A floor robot needs 100,000 tyres a year that grip tile and low carpet and can be changed without glue. The tyre sits on a steel cup of 59.9 mm outside diameter, between two covers whose rims measure 23 mm over their outer faces. Each cover has a rim 63.7 mm in diameter and 1.3 mm thick that must seal against the tyre. The front cover is held by hooks with 0.2 mm of play along the axle. From the front cover's rim, sixteen evenly spaced pointed fingers reach back 6 mm along the cup; they are 2.8 mm wide, lie between radius 30.05 and 31.05 mm, and drive the tyre with up to 0.85 N m. The wheel carries 30 N, must reach 0.7 m/s at 210 rpm and fits an 80 mm well. Floors are damp, with diluted detergent.

Without glue, the tyre has to grip by stretch and be driven by shape. It is compression moulded in NBR with a 59.3 mm bore, 0.6 mm under the cup. Fitted, its tread grows from 72.0 to 72.5 mm, which gives 0.80 m/s.

Thirty-two flutes, 3 mm wide, take the sixteen fingers in any of 32 positions. Their mouths flare to 5.5 mm, so the fingers turn the tyre into line. The flutes end blind, which leaves a closed band at the rear. At each side a recess 0.95 mm deep takes a 1.3 mm rim, so the rubber is squeezed by 0.35 mm and seals. It can push the front cover forward by the 0.2 mm of play in its hooks; at least 0.15 mm of squeeze is then left there, which still closes the joint at the drawn sizes.

The tread has two rows of 13 blocks with three lugs each, offset by half a pitch so that a block always faces a gap. Pockets 6.5 mm deep behind the lugs let them give on hard floors.

The model, in CadQuery:

```python
"""Tyre, drawn as moulded; TYRE_D, SEAM_D and the radii below are those that it has on the cup.

Its front face lies at z = 0, level with the outer face of the front cover's rim, and the tyre reaches back to z = -23.
"""

import math
import cadquery as cq

DRAFT = 1  # degrees; the pockets have half of it
GLUE = 0.03  # between the magnets and the cup; it helps to set the cup's diameter
TYRE_D = 72.5
TYRE_W = 23
ROW_GROOVE = 1.5  # between the two rows of blocks
BLOCKS = 13  # in a row; each has three lugs and a gap
LUG_PITCH = 360 / BLOCKS / 4
LUG_TIP = 2.7  # degrees
NOTCH_R = 34.85
ROOT_R = 33.4
BLOCK_FOOT = 10.8  # degrees from a block's middle
BLOCK_BLEND = 0.5
WIDE_POCKET = [(32.75, -1.55), (34.7, -1.25), (34.7, 1.25), (32.75, 1.55)]
NARROW_POCKET = [(32.6, 3.25), (34.6, 2.95), (34.4, 4.7), (32.4, 4.95)]
POCKET_CORNER = 0.35
POCKET_DEPTH = 6.5
SEAM_D = 63.8
TYRE_STRETCH = 0.6  # the moulded bore is this much under the cup
BEAD_SQUEEZE = 0.35  # under each cover's rim
FLUTES, FLUTE_W, FLUTE_R = 32, 3, 31.05  # between the ribs that grip the cup; a closed land of 0.8 lies outside them
FLUTE_END_Z = -17  # behind this the bore is a closed band
FLUTE_MOUTH, FLUTE_FLARE = 5.5, 2  # the ribs are pointed, so the front cover's fingers turn the tyre into line
STATOR_D = 53
AIR_GAP = 0.4
MAGNET_T = 1.5
MAGNET_R = STATOR_D / 2 + AIR_GAP
CUP_T = 1.52
CUP_IN = MAGNET_R + MAGNET_T + GLUE
CUP_OUT = CUP_IN + CUP_T
WALL = 1.3


def polar(radius, angle):
    return radius * math.cos(math.radians(angle)), radius * math.sin(math.radians(angle))


def turned(angle, level, way):
    """The plane across the axle at a level, with its x axis at an angle; it faces up (way = 1) or down (way = -1)."""
    return cq.Plane(origin=(0, 0, level), xDir=(*polar(1, angle), 0), normal=(0, 0, way))


def unstretched(radius):
    """Where a radius of the fitted tyre lies as moulded; the rubber keeps its section while the cup stretches it."""
    return math.sqrt(radius**2 - CUP_OUT**2 + (CUP_OUT - TYRE_STRETCH / 2) ** 2)


def around(plane, count, shape):
    """Copies of a shape, turned about the normal of a plane."""
    return cq.Workplane(plane).polarArray(0, 0, 360, count).eachpoint(lambda location: shape.moved(location), True)


def tread_row():
    """One row of blocks, each of three lugs and blended into the carcass."""
    width = (TYRE_W - ROW_GROOVE) / 2
    corners = [(ROOT_R - 0.5, -BLOCK_FOOT)]
    for lug in (-LUG_PITCH, 0, LUG_PITCH):
        corners += [(NOTCH_R, lug - LUG_PITCH / 2), (TYRE_D / 2, lug - LUG_TIP / 2), (TYRE_D / 2, lug + LUG_TIP / 2)]
    corners += [(NOTCH_R, 1.5 * LUG_PITCH), (ROOT_R - 0.5, BLOCK_FOOT)]
    block = (
        cq.Workplane("XY")
        .polyline([polar(unstretched(radius), angle) for radius, angle in corners])
        .close()
        .extrude(width)
    )
    return (
        cq.Workplane("XY")
        .circle(unstretched(ROOT_R))
        .extrude(width)
        .union(around("XY", BLOCKS, block.val()))
        .edges("|Z")
        .filter(lambda edge: math.hypot(edge.Center().x, edge.Center().y) < ROOT_R)
        .fillet(BLOCK_BLEND)
    )


def pocket_pins():
    """The three pockets of one block, rising from z = 0."""
    pins = cq.Workplane("XY")
    for pocket in (WIDE_POCKET, NARROW_POCKET, [(a, -b) for a, b in reversed(NARROW_POCKET)]):
        pin = (
            cq.Workplane("XY")
            .polyline([(unstretched(a), b) for a, b in pocket])
            .close()
            .extrude(POCKET_DEPTH, taper=DRAFT / 2)
            .edges()
            .filter(lambda edge: edge.Length() > POCKET_DEPTH - 0.1)
            .fillet(POCKET_CORNER)
        )
        pins = pins.union(pin)
    return pins


def flute():
    """One blind flute with its flared mouth, about the x axis."""
    bead_z = BEAD_SQUEEZE - WALL
    return (
        cq.Workplane("YZ", origin=(CUP_IN + 0.5, 0, 0))
        .polyline([
            (FLUTE_W / 2, FLUTE_END_Z), (FLUTE_W / 2, bead_z - FLUTE_FLARE), (FLUTE_MOUTH / 2, bead_z),
            (-FLUTE_MOUTH / 2, bead_z), (-FLUTE_W / 2, bead_z - FLUTE_FLARE), (-FLUTE_W / 2, FLUTE_END_Z),
        ])
        .close()
        .extrude(FLUTE_W)
        .intersect(cq.Workplane("XY").circle(unstretched(FLUTE_R)).extrude(-TYRE_W))
    )


bore, seam, rebate = unstretched(CUP_OUT), unstretched(SEAM_D / 2), WALL - BEAD_SQUEEZE
row, pins = tread_row().val(), pocket_pins().val()

tyre = cq.Workplane("XY").circle(unstretched(ROOT_R)).extrude(-TYRE_W)
for face in (turned(-90, 0, -1), turned(-90 + 2 * LUG_PITCH, -TYRE_W, 1)):  # each block faces a gap in the other row
    tyre = tyre.union(cq.Workplane(obj=row.moved(face.location)))
    tyre = tyre.cut(around(face, BLOCKS, pins))  # the pockets let each lug give

inside = (
    cq.Workplane("XZ")
    .polyline([
        (0, 0), (seam, 0), (seam, -rebate), (bore + 0.6, -rebate), (bore, -rebate - 1),
        (bore, rebate - TYRE_W), (seam, rebate - TYRE_W), (seam, -TYRE_W), (0, -TYRE_W),
    ])
    .close()
    .revolve(360, (0, 0, 0), (0, 1, 0))
)
result = tyre.cut(inside).cut(around("XY", FLUTES, flute().val()))
```
